A sheet-steel connector housing is screwed to the rear of a robot's cast base, and grain dust must not get in between them. Design the seal for this joint.

Take the base's centre line and mounting plane as datum. The cast face is flat and runs from 20 to 203 mm high; it is 330 mm wide at the bottom and 320 at the top. Its cable window is 230 wide and 36 to 160 high. The housing meets the face with its floor, whose edge lies 25 to 27 mm high, and with two side walls whose outsides are 270 mm apart. Flanges turn outward from these walls and end 163 mm from the centre line. Four M6 screws pass through them, 151 mm to each side, at heights of 55 and 173. The top of the housing is open and gets a lid with a seal of its own.

The screwed joint is to leave a 2 mm gap, and nothing but the seal lies in it to stop the screws. The housing comes off for cable work, and the seal should stay on the base. 300 a year.

Only three edges of the housing touch the casting, so the gasket is a U: two uprights and a sill, open at the top where the lid closes the box.

Soft closed-cell chloroprene foam, 3 mm thick, is squeezed by a third in the 2 mm gap. That takes up the unevenness of bent sheet without bowing the flanges. An adhesive back holds it to the base when the housing comes off.

The outline is 326 mm wide, like the flanges that press on it. At the top it stands about 3 mm past the tapered casting on each side. The uprights begin 125 mm from the centre, so the side walls at 135 press well within the foam. The sill runs from 20 to 36 mm high, under the floor's edge and no higher than the window. The inner corners have an 8 mm radius. Four 12 mm holes take the M6 screws, with a steel spacer round each.

Foam alone can't hold the gap at 2 mm. Each screw can pull with several kilonewtons, while the foam pushes back with less than one in all, so without a stop tight screws would crush it flat and it might not seal again after cable work. The spacers are that stop: each is 12 mm across and 2 mm thick, with a 6.4 mm bore. They are glued to the casting, each centred on its screw, before the gasket goes on over them, so they too stay on the base when the housing comes off. Between hole and side wall the flange still presses on 8 mm of foam.

It is cut from sheet on a knife plotter, which needs no cutting die at 300 a year. It must not be laser-cut: chloroprene then gives off hydrogen chloride, which is toxic and corrodes the machine.

The part in OpenSCAD (millimetres):

```openscad
// Neck gasket, laid flat: x runs across from the base's centre line, y is the height above its mounting plane.

$fn = 96;
eps = 0.01;

SIDES = [1, -1];
SKIRT_Z = 20;
NECK_Z = 203;
NECK_HALF_W = 165;
NECK_WINDOW_SILL = 36;
HOUSING_W = 270;
HOUSING_Z = [25, NECK_Z];
GASKET_FREE = 3;
SPACER_D = 12;  // a steel spacer round each screw, 2 mm thick, keeps the gap
HOUSING_MID = (HOUSING_Z[0] + HOUSING_Z[1]) / 2;
HOUSING_SCREWS = [for (s = SIDES, t = SIDES) [s * 151, HOUSING_MID + t * 59]];

module neck_gasket_blank() {
    half = NECK_HALF_W - 2;
    inner = HOUSING_W / 2 - 10;
    sill = NECK_WINDOW_SILL;
    corner_r = 8;

    difference() {
        // round only the two inner corners at the sill
        offset(r = -corner_r) offset(delta = corner_r)
            difference() {
                translate([-half, SKIRT_Z])
                    square([2 * half, NECK_Z - SKIRT_Z]);
                translate([-inner, sill])
                    square([2 * inner, NECK_Z - sill + eps]);
            }
        for (p = HOUSING_SCREWS)
            translate(p) circle(d = SPACER_D);
    }
}

linear_extrude(height = GASKET_FREE)
    neck_gasket_blank();
```
